This plate carries a size 23 motor above a vertical screw drive, and keeps its shaft in line with the screw. Every furnace has two such drives, so we need 60 a year.

Measured from the screw's axis, the plate rests on two upright cheeks. Each is 10 mm thick, centred 32 mm to left and right, and reaches from 30 mm in front to 21 mm behind. Each has two M4 threads in its top, 15 mm in front and 13 mm behind.

The motor stands on top, with a 57 mm square flange, a 38.1 mm pilot 1.6 mm long, and four screw holes on a 47.14 mm square. Its flange is 5 mm thick and its M4 screws are 12 mm long. The heavier motor weighs 2.8 kg; the stronger gives 1.8 N m. Screw thrust goes elsewhere.

With no thrust to carry, alignment decides this plate. I mill it from 6061-T6, 76 × 64 × 10 mm, and cut the pilot bore and all holes in one set-up so that their positions agree. The 4.5 mm holes for the M4 cheek screws still let the plate shift 0.25 mm each way. So the motor goes on while these screws are slack, its shaft is lined up with the screw drive, and only then are they tightened, with a key beside the motor.

The 38.1 mm bore goes right through, with a 0.5 mm lead-in at the top for the motor's pilot. Four M4 threads on the 47.14 mm square take the motor; a 12 mm screw through the 5 mm flange leaves 7 mm of thread in the plate.

The cheek screws are the catch. Their heads begin 28.5 mm from the axis, right at the flange's edge, and their 8 mm counterbores reach 0.5 mm under it. I sink them 4.5 mm, deeper than the 4 mm head, so the motor sits flat. That leaves 5.5 mm under each head.

The width of 76 mm covers both cheeks with 1 mm over.

The part in OpenSCAD (millimetres):

```openscad
// Motor plate.

$fn = 96;

SIDES = [-1, 1];
CLEAR = 4.5;  // M4
SINK = 8;     // M4
LEAD_IN = 0.5;
CHEEK_X = 32;
MOTOR_PLATE_T = 10;
CHEEK_SCREWS = [for (s = SIDES, v = [-15, 13]) [s * CHEEK_X, v]];
MOTOR_PITCH = 47.14;
MOTOR_PILOT = 38.1;
eps = 0.01;

// Four points on the corners of a centred square.
function corners(width) = [for (a = SIDES, b = SIDES) [a * width / 2, b * width / 2]];

// Holes up from start to end, open at both ends.
module drill(diameter, points, start, end) {
    for (p = points)
        translate([p[0], p[1], start - eps])
            cylinder(d = diameter, h = end - start + 2 * eps);
}

// Screw holes through a plate, with the heads sunk into its top.
module counterbore(points, top, sunk) {
    drill(CLEAR, points, 0, top);
    for (p = points)
        translate([p[0], p[1], top - sunk])
            cylinder(d = SINK, h = sunk + eps);
}

// A fitted bore on the z axis, with a lead-in at its mouth.
module seat(diameter, mouth) {
    r = diameter / 2;
    rotate_extrude()
        polygon([
            [0, -eps],
            [r, -eps],
            [r, mouth - LEAD_IN],
            [r + LEAD_IN + eps, mouth + eps],
            [0, mouth + eps]
        ]);
}

module rounded(width, height, radius) {
    offset(r = radius)
        square([width - 2 * radius, height - 2 * radius], center = true);
}

module plate() {
    difference() {
        linear_extrude(height = MOTOR_PLATE_T)
            rounded(76, 64, 2);
        seat(MOTOR_PILOT, MOTOR_PLATE_T);
        drill(4, corners(MOTOR_PITCH), 0, MOTOR_PLATE_T);
        counterbore(CHEEK_SCREWS, MOTOR_PLATE_T, 4.5);
    }
}

plate();
```
